Four of these hang the battery bay, and with it the ground hose, from the drone's legs. That makes 800 a year.

Take as datum the point where the leg's axis crosses the level of the top of the bay's bracket. The leg is a carbon tube, 20 mm outside, leaning 22 degrees from upright, its foot outward. The bracket's top is level and ends 15.6 mm inboard of the datum. An M4 screw comes up through it, 22.6 mm inboard of the datum, and stands 8 mm proud. The tube must not be drilled, and the height is set at assembly.

The hose hangs behind the rear legs, so the rear clamps carry most: about 133 N each in hover and 250 N downward at full thrust. Water and detergent run down the legs. A key must reach any screws from the front or the rear.

Gripping a carbon tube without drilling it calls for an even squeeze all round, so this is a slit ring: bore 20.1 mm, wall about 3 mm, closed by two M3 screws through an outboard lug. At 1.5 kN a screw and a friction of 0.15, two screws hold roughly 2 x 0.15 x 3,000 = 900 N along the tube. The load along it is 250 x cos 22 = 232 N.

Inboard, a 15 mm wide nose reaches 28 mm from the axis and takes the M4 screw, in a thread 9.5 mm deep. Some 5 mm of metal stays between thread and bore.

Ring, lug and nose are one constant section, so at 800 a year I have it extruded in 6061 and saw it to length. The lower end is sawn at 22 degrees and so sits flat on the level bracket. Extrusion alone doesn't hold the bore's fit on the tube, so the bore is extruded at 19.5 mm and machined to 20.1 mm in a jig. Slit, holes and threads follow there. Anodising stands up to a neutral detergent, but an alkaline one eats it, so the detergent must lie between pH 5 and 8.

The model, in CadQuery:

```python
"""Strut clamp. The origin is the brief's datum, but z runs up the leg's leaning axis, not upright; x points outboard."""

import math
import cadquery as cq

PITCH = {3: 0.5, 4: 0.7, 5: 0.8, 6: 1, 8: 1.25, 10: 1.5}  # ISO metric coarse
CLEAR = {3: 3.4, 4: 4.5, 5: 5.5, 6: 6.6, 8: 8.4, 10: 10.5}
FIN_SLIT = 2
SKID_X = 317
SKID_Z = 19
LEG_SEAT = 20.1
SPLAY = 22
LEG_RING = 13
LUG_W = 15
LUG_TO = 21
LUG_SCREW = 16.5
BRACE_Z, BRACE_L, BRACE_X, NOSE_TO, BRACE_PINCH = 426, 28, 130, 28, (3, 19)
TAN = math.tan(math.radians(SPLAY))
NOSE_X = BRACE_X - (SKID_X - (BRACE_Z - SKID_Z) * TAN)


def tap(plane, x, size, depth):
    """A blind thread at its major diameter, with the drilled hole three pitches deeper."""
    spot = cq.Workplane(plane).center(x, 0)
    thread = spot.circle(size / 2).extrude(depth)
    drilled = spot.circle((size - PITCH[size]) / 2).extrude(depth + 3 * PITCH[size], combine=False)
    return thread.union(drilled)


def pinch_holes(heights):
    spots = cq.Workplane("XZ").pushPoints([(LUG_SCREW, z) for z in heights])
    clear = spots.circle(CLEAR[3] / 2).extrude(-LUG_W / 2, combine=False)
    thread = spots.circle(3 / 2).extrude(LUG_W / 2, combine=False)
    return clear, thread


# the level plane, as a piece on a strut sees it
LEAN = math.radians(SPLAY)
LEVEL = cq.Plane(
    origin=(0, 0, 0),
    xDir=(math.cos(LEAN), 0, -math.sin(LEAN)),
    normal=(math.sin(LEAN), 0, math.cos(LEAN)),
)

lugs = (
    cq.Workplane("XY")
    .box(NOSE_TO + LUG_TO, LUG_W, 2 * BRACE_L)
    .edges("|Z")
    .fillet(1)
    .translate(((LUG_TO - NOSE_TO) / 2, 0, 0))
)

part = (
    cq.Workplane("XY")
    .cylinder(2 * BRACE_L, LEG_RING)
    .union(lugs)
    .edges("|Z")
    .edges(cq.selectors.BoxSelector((-12, -LUG_W, -BRACE_L), (12, LUG_W, BRACE_L)))
    .fillet(2)
    .cut(cq.Workplane("XY").cylinder(2 * BRACE_L, LEG_SEAT / 2))
    .cut(cq.Workplane("XY").box(LUG_TO, FIN_SLIT, 2 * BRACE_L, centered=(False, True, True)))
    .cut(cq.Workplane(LEVEL).rect(4 * BRACE_L, 4 * BRACE_L).extrude(-2 * BRACE_L))
)

for holes in pinch_holes(BRACE_PINCH):
    part = part.cut(holes)

result = part.cut(tap(LEVEL, NOSE_X, 4, 9.5))
```
